A spin coater's round glass lid closes over a steel bowl, and this seal keeps resist mist in. An exhaust draws about 100 l/min from the bowl; its fresh air should enter at the hinge side only.

Interfaces in mm, from the bowl's axis:
- Bowl rim: flat from 206 to 216 diameter, facing up. The seal stays on it when the lid opens.
- Lid: flat glass, 215 diameter, 2.9 above the rim when shut.
- Hinge axis: 103 behind the bowl's axis and 13.3 above the glass's underside. The lid swings 105°.
- Lid weight and hinge friction resist opening with 2.1 N m; the seal's push must stay well below that.
- Resist, acetone, PGMEA and isopropanol reach it.

We build 300 machines a year with one seal each.

Only the lid's weight and the hinge's friction hold it shut, so the seal must be very soft: cellular EPDM foam, 4 mm thick, squeezed to 2.9. At about 3 kPa over 1,940 mm² it pushes with 6 N, which is 0.7 N m about the hinge.

The ring lies on the flat of the rim, from 208 to 216 mm, and is glued there. It is open for 60° at the hinge, for two reasons. The gap is about 110 mm long and 2.9 high, so 100 l/min enters at some 5 m/s. And the glass reaches 4.5 mm behind the hinge axis, so its rear edge dips by 0.7 mm as the lid swings and would rub a closed ring.

It is laser-cut from sheet, and the gap costs no extra step.

The part in CadQuery (millimetres):

```python
"""Lid seal."""

import math
import cadquery as cq


def sin(angle):
    return math.sin(math.radians(angle))


def cos(angle):
    return math.cos(math.radians(angle))


def on_circle(diameter, *angles):
    return [(diameter / 2 * cos(a), diameter / 2 * sin(a)) for a in angles]


FAR = 500
LID_SEAL_BORE = 208
LID_SEAL_T = 4
LID_SEAL_GAP = 60
BOWL_RIM_D = 216

outside = BOWL_RIM_D
bore = LID_SEAL_BORE
height = LID_SEAL_T
angle = 90
gap = LID_SEAL_GAP

opening = (
    cq.Workplane("XY")
    .polyline([(0, 0), *on_circle(FAR, angle - gap / 2, angle + gap / 2)])
    .close()
    .extrude(height)
)

result = (
    cq.Workplane("XY")
    .circle(outside / 2)
    .circle(bore / 2)
    .extrude(height)
    .cut(opening)
)
```
